A hydraulic cylinder swings a water lance 45° each way about a shaft. Design the arm between them.

- The shaft's end is 60 mm thick; the arm is fixed to it for good.
- The cylinder's eye sits 95 mm from the shaft's axis on a shoulder screw: 20 mm shoulder, 25 mm long, with 22 mm of M16 thread. The shoulder stands on the arm's front face.
- Peak cylinder force 8.0 kN, which gives 761 N m about the shaft.
- The front face lies 35 mm ahead of a carriage plate, from which screw heads stand 6 mm proud. The arm sweeps over them.
- Concrete slurry and spray.
- One per machine, 30 machines a year.

The M16 screw sets the thickness. In 20 mm of S355 it has 1.25 diameters of thread, and the arm still passes 9 mm over the screw heads behind it.

The outline is the tangent shape round two circles: 44 mm radius at the shaft and 20 mm at the screw. It is widest where the moment is greatest. Just outside the shaft's bore the arm is about 75 mm deep, and 8.0 kN × 65 mm over 20 × 75²/6 mm³ gives only 28 MPa. So there is no need for ribs or a better steel.

The bore is 60.3 mm, loose enough to slide over the 60 mm shaft, and leaves a ring of nearly 14 mm for the weld that carries the torque. The blank is laser-cut, tapped M16, welded on and zinc plated with the thread masked.

The model, in CadQuery:

```python
"""Lean lever."""

from math import acos, cos, sin
import cadquery as cq

SWIVEL_HEAD = 60
LEVER_R = 95
LEVER_T = 20
HEAD_R = 44
END_R = 20

# The tangents touch both circles at this angle, above and below the lever's axis.
angle = acos((END_R - HEAD_R) / LEVER_R)
u, v = cos(angle), sin(angle)

lever = (
    cq.Workplane("YZ")
    .moveTo(HEAD_R * u, -HEAD_R * v)
    .threePointArc((HEAD_R, 0), (HEAD_R * u, HEAD_R * v))
    .lineTo(-LEVER_R + END_R * u, END_R * v)
    .threePointArc((-LEVER_R - END_R, 0), (-LEVER_R + END_R * u, -END_R * v))
    .close()
    .moveTo(0, 0)
    .circle((SWIVEL_HEAD + 0.3) / 2)
    .moveTo(-LEVER_R, 0)
    .circle(16 / 2)
    .extrude(LEVER_T)
)

result = lever
```
